Job: to give the barrel of a foam-covered animal figure its shape at the waist, where the front and rear foam shells meet. Two of these parts make the ring.

- The foam's inner face is 684 mm wide and 972 mm high at this place, with corners of about 325 mm radius.
- Rods of 6 mm run lengthwise between the ring and the foam, and should press 1 mm into the foam.
- The torso frame is already welded when the ring goes on. Its cross rods reach out as far as the ring's outer face.
- A 6 mm cross rod, 163 mm below mid-height, ties the sides of the ring and carries it. A second one, 203 mm above mid-height, ties them again, and is bent up in the middle to hold the crown 73 mm to either side of its centre.
- Foam and hide load the whole ring with about 50 N.
- 40 pieces a year, inside a damp hide.

A closed ring could not pass over the cross rods, which are as wide as itself, so the hoop is split at mid-height. Width and height are symmetrical, which lets one shape serve above and below.

The lengthwise rods take 6 mm and press in by 1 mm, so the hoop's centre line lies 8 mm inside the foam's face. That gives 668 mm of width and 478 mm from the split to the crown. Corners of 317 mm radius follow the foam and leave 34 mm of flat at the crown and 161 mm of straight leg at each end.

The rod is 6 mm mild steel. With half the load, 25 N, at the lowest point and the sides tied by the cross rod, the bending moment is about 25 × 317 × 0.18 = 1,430 Nmm, or 67 MPa. The crown, held by the upper rod at two places 146 mm apart, bends less: at most 25 × 146 / 4 = 910 Nmm. Each half weighs only 0.3 kg. The ends are cut square and butt together for welding.

CAD program (FreeCAD, mm):

```python
"""Half hoop 3."""

import math

import FreeCAD as App
import Part
from FreeCAD import Vector

HOOP_ROD = 6
HOOP_XS = (-370, -520, -800, -1050, -1300, -1640)
BEDDING = 1
HOOP_INSET = 1.5 * HOOP_ROD - BEDDING
TORSO_ROOM = [(-1815, 1075, 1490, 165), (-1750, 932, 1610, 256), (-1640, 842, 1706, 300), (-1470, 790, 1764, 322), (-1300, 755, 1772, 336),
              (-1050, 730, 1750, 358), (-800, 744, 1716, 342), (-520, 848, 1682, 298), (-370, 952, 1624, 235), (-285, 1002, 1608, 202),
              (-175, 1014, 1608, 196)]
ROOM_ROUND = 0.95  # corner radius as a share of the half width


def room_row(rows, x):
    return next(row for row in rows if row[0] == x)


def half_hoop_path(x):
    """The upper or the lower half of a torso hoop, about the hoop's middle."""
    _, floor, roof, half = room_row(TORSO_ROOM, x)
    wide, high = half - HOOP_INSET, (roof - floor) / 2 - HOOP_INSET
    radius = round(ROOM_ROUND * half - HOOP_INSET)
    cx, cy = wide - radius, high - radius
    k = radius * math.sqrt(0.5)
    return Part.Wire([
        Part.LineSegment(Vector(wide, 0, 0), Vector(wide, cy, 0)).toShape(),
        Part.Arc(Vector(wide, cy, 0), Vector(cx + k, cy + k, 0), Vector(cx, high, 0)).toShape(),
        Part.LineSegment(Vector(cx, high, 0), Vector(-cx, high, 0)).toShape(),
        Part.Arc(Vector(-cx, high, 0), Vector(-cx - k, cy + k, 0), Vector(-wide, cy, 0)).toShape(),
        Part.LineSegment(Vector(-wide, cy, 0), Vector(-wide, 0, 0)).toShape(),
    ])


path = half_hoop_path(HOOP_XS[2])
d = HOOP_ROD

start = path.OrderedVertexes[0].Point
profile = Part.Wire([Part.Circle(start, Vector(0, 1, 0), d / 2).toShape()])
rod = path.makePipeShell([profile], True, False)

result = rod
Part.show(result)
```
